A camera head turns on two ball bearings, 40 × 68 × 15 mm, on a fixed stainless spindle. A part is needed between their inner rings.

- The spindle is 40 mm in diameter.
- The outer rings are held 16.00 mm apart by a shoulder in the turning housing, 62 mm inside.
- A nut on the spindle clamps the inner rings and this part together, with up to 5 kN. Clamped, the inner rings must be 0.16 mm closer together than the outer ones, which takes out the bearings' play: their clearance is normal, up to 0.020 mm radially.
- Inner rings measure 49 mm outside, and their edges are chamfered 0.6 mm. The part must touch nothing that turns.
- Sealed, greased space; no motion of its own.
- Quantity: 150 a year.

Length is what matters here. The outer rings are 16.00 mm apart, and the spacer is 15.84 mm long. The radii of a bearing's two grooves together exceed the 7.94 mm ball by about 4%, or 0.32 mm, so 0.020 mm of radial play becomes 2 × √(0.32 × 0.020) = 0.16 mm endwise. This spacer lets the nut close all of it; one only 0.04 mm shorter than the gap would leave up to 0.12 mm in the head.

With the inner rings that much closer, the balls are loaded from both sides and the head loses its play. Bearings that have no radial play left once fitted are then preloaded with about 0.8 kN, which a 6008 carries easily.

It is a plain sleeve turned from stainless tube, the same kind of steel as the spindle, and needs no coating that would spoil its length. Both ends are faced, and they must be parallel or they would tip the rings.

The bore is 40.2 mm, so it slides over the spindle and leaves centring to the bearings. At 46 mm outside it stays inside the 49 mm inner rings, clear of seals and balls.

With 0.5 mm chamfers each end face is a ring from 41.2 to 45 mm, or 257 mm². The nut's 5 kN presses it with 19 MPa, too little to shorten it for good.

CAD program (CadQuery, mm):

```python
"""Pan spacer."""

import cadquery as cq

PAN_BEARING_Z = (1026, 1057)  # 6008 bearings

SPINDLE_D = 40
PAN_SPACER_L = PAN_BEARING_Z[1] - PAN_BEARING_Z[0] - 15 - 0.16  # shorter than the turning housing's shoulder by the bearings' end play, so that the nut takes it all out

result = (
    cq.Workplane("XY")
    .circle(46 / 2)
    .circle((SPINDLE_D + 0.2) / 2)
    .extrude(PAN_SPACER_L)
    .edges("%CIRCLE")
    .chamfer(0.5)
)
```
